50,000 armature cores a year are needed for a two-pole, 12 V brushed motor. The core carries the coils and leads the magnets' flux through them.

- Shaft: a knurled seat 10 mm across, ending at a shoulder. The core passes 0.31 N m to it, and about 1.2 N m at a stall.
- Magnets: two arcs of 22.5 mm inner radius, each 130° wide and 44 mm long. Flux is 0.63 mWb a pole.
- Coils: twelve, each of 16 turns of 0.75 mm copper wire, wound by machine from outside. Each spans five teeth, so 32 wires share a slot. Slots must be lined against shorts and filled to less than half.
- Speed: 2,100 rpm loaded, about 2,700 rpm free, in both directions.

The flux in the core reverses twice a turn, so a solid core would heat up. It is stacked from 72 sheets of 0.5 mm electrical steel, stamped, interlocked and coated to insulate the slots.

A radius of 22 mm leaves a 0.5 mm air gap. The core is 36 mm long, so the magnets can overhang it by 4 mm at each end and add some flux.

Twelve coils with two sides each ask for twelve slots. A pole covers 130 / 30 = 4.3 teeth. At 2.6 mm wide they carry 0.63 mWb / (4.3 x 2.6 x 36 mm²) = 1.56 T, which is near the useful limit of the steel.

Each slot has about 52 mm². The copper takes 32 x 0.44 = 14 mm², or 27%, which leaves room for enamel, lining and loose machine winding. The slot's mouth is 2.2 mm wide to let the wire in, and its corners are rounded by 1.2 mm.

The part in CadQuery (millimetres):

```python
"""Core."""

import cadquery as cq

CORE_BORE = 10
CORE_L = 36
CORE_R = 22
SLOTS = 12
TOOTH_W = 2.6
SLOT_IN = 10.5
SLOT_OUT = 20.3
SLOT_MOUTH = 2.2

teeth = (
    cq.Workplane("XY")
    .polarArray((SLOT_IN + SLOT_OUT) / 2, 0, 360, SLOTS)
    .rect(CORE_R - SLOT_IN, TOOTH_W)
    .extrude(CORE_L)
)

# winding slots, turned so that the teeth stand between the mouths
slots = (
    cq.Workplane("XY")
    .circle(SLOT_OUT)
    .circle(SLOT_IN)
    .extrude(CORE_L)
    .cut(teeth)
    .edges("|Z")
    .fillet(1.2)
    .rotate((0, 0, 0), (0, 0, 1), 180 / SLOTS)
)

mouths = (
    cq.Workplane("XY")
    .polarArray(CORE_R, 0, 360, SLOTS)
    .rect(6, SLOT_MOUTH)
    .extrude(CORE_L)
)

result = (
    cq.Workplane("XY")
    .circle(CORE_R)
    .circle(CORE_BORE / 2)
    .extrude(CORE_L)
    .cut(slots)
    .cut(mouths)
)
```
